Grit and stray leaves must stay off a turning shaft in a pool cleaner's frame. The shaft lies below the deck in an open trough, which this part closes from above.

Datum: the deck's face, on the shaft's line, at the cleaner's middle; y runs along the shaft toward the turbine. Millimetres.

- The trough is 19 wide at the deck; the part has to close it from y −65 to 20.
- A bearing's ears lie on the deck from y −71.5 outward, and the turbine cover's flange from y 26.
- Threads for 3.5 mm screws, 17 to the side of the shaft: both sides at y −61, one side at y 17.5.
- No load beyond a finger's push.
- Flooded with chlorinated water, under covers.
- 30,000 a year; it comes off for service.

This can be a flat plate, since the shaft lies wholly below the deck. It is 2 mm thick, 24 mm wide and runs from y −68 to 23. That overlaps the trough by about 2.5 mm on each side and leaves 3 mm or more to the bearing's ears and the turbine cover.

The screws stand outside that width. Small tabs, 10 mm long with rounded corners, reach out to them, so the rest of the plate stays narrow. Three screws are enough for a plate that carries nothing, and their 4 mm holes forgive small errors of position.

ABS is cheap, stands chlorinated water and sees little sun here. The plate is injection moulded in a simple two-part mould, parted at its underside, with outline, tabs and holes finished in one shot.

The model, in build123d:

```python
"""Shaft shield."""

from build123d import *

SUB = Mode.SUBTRACT
SHIELD_Y, SHIELD_HALF = (-68, 23), 12
SHIELD_SCREWS = ((-17, -61), (17, -61), (-17, 17.5))

with BuildPart() as shield:
    with BuildSketch():
        with Locations((0, sum(SHIELD_Y) / 2)):
            RectangleRounded(2 * SHIELD_HALF, SHIELD_Y[1] - SHIELD_Y[0], 2)
        with Locations(*((x * 0.75, y) for x, y in SHIELD_SCREWS)):
            RectangleRounded(18, 10, 3)
        with Locations(*SHIELD_SCREWS):
            Circle(2, mode=SUB)
    extrude(amount=2)

result = shield.part
```
